Each shell of a sorting grapple is a row of ribs between two side plates. Design the cross member along its upper edge, which joins them to the levers that swing the shell.

- The side plates' inner faces are 404 mm apart, and both are welded to the member's ends.
- Three lever plates, 15 mm thick, grip it within the middle 139 mm, with gaps of 42 mm and 52 mm or a little less between them. Two hinge plates stand further out. Eight ribs meet it along its length. All are cut to suit its outside and are welded on.
- Worst twist from the levers: 13.5 kNm, up to 60% of it leaving towards one end.
- The member's axis lies 85 mm from the hinge pin. The frame's rounded end takes the first 42 mm of that.
- Fully open, the shell rests on the frame through this member.
- 600 a year.

Twist is the main load, and a round tube carries it best for its weight. It also gives every plate the same simple seat, and a round face to rest on the frame.

I saw S355 tube of 70 × 8 mm to 404 mm. 60% of the twist is 8.1 kNm, which on a section modulus of 43,500 mm³ gives 186 MPa. S355 yields in shear at about 205 MPa, so the margin is thin and needs a strain test. The frame's end leaves room for 43 mm of radius, and the tube takes 35.

The side plates close both ends, so air trapped inside would expand and blow through the last weld. A 4 mm vent prevents that. It is drilled 168.5 mm from one end, on the side towards the pin, where it lies in a gap between two levers and can be reached. It is plug-welded once the shell is cold, which keeps water out.

The model, in CadQuery:

```python
"""Shell tube."""

import cadquery as cq

TUBE_D = 70
TUBE_WALL = 8
SHELL_W, SIDE_T = 424, 10
INNER_W = SHELL_W - 2 * SIDE_T
LEVER_T = 15
EYE_W, LINK_EYE_W, SIDE_PLAY = 50, 40, 1  # three levers hold the cylinder's eye and the link's between them
LEVER_SPAN = 3 * LEVER_T + EYE_W + LINK_EYE_W + 4 * SIDE_PLAY
LEVER_Y = (-LEVER_SPAN / 2, LEVER_T + EYE_W + 2 * SIDE_PLAY - LEVER_SPAN / 2, LEVER_SPAN / 2 - LEVER_T)  # front face of each lever
LINK_Y = (LEVER_Y[1] + LEVER_T + LEVER_Y[2]) / 2
TUBE_VENT_D = 4

# open between two levers, and plug-welded once the shell has cooled
tube_vent = (
    cq.Workplane("YZ", origin=(0, 0, INNER_W / 2 - LINK_Y))
    .circle(TUBE_VENT_D / 2)
    .extrude(-TUBE_D)
)

tube = (
    cq.Workplane("XY")
    .circle(TUBE_D / 2)
    .circle(TUBE_D / 2 - TUBE_WALL)
    .extrude(INNER_W)
    .cut(tube_vent)
)

result = tube
```
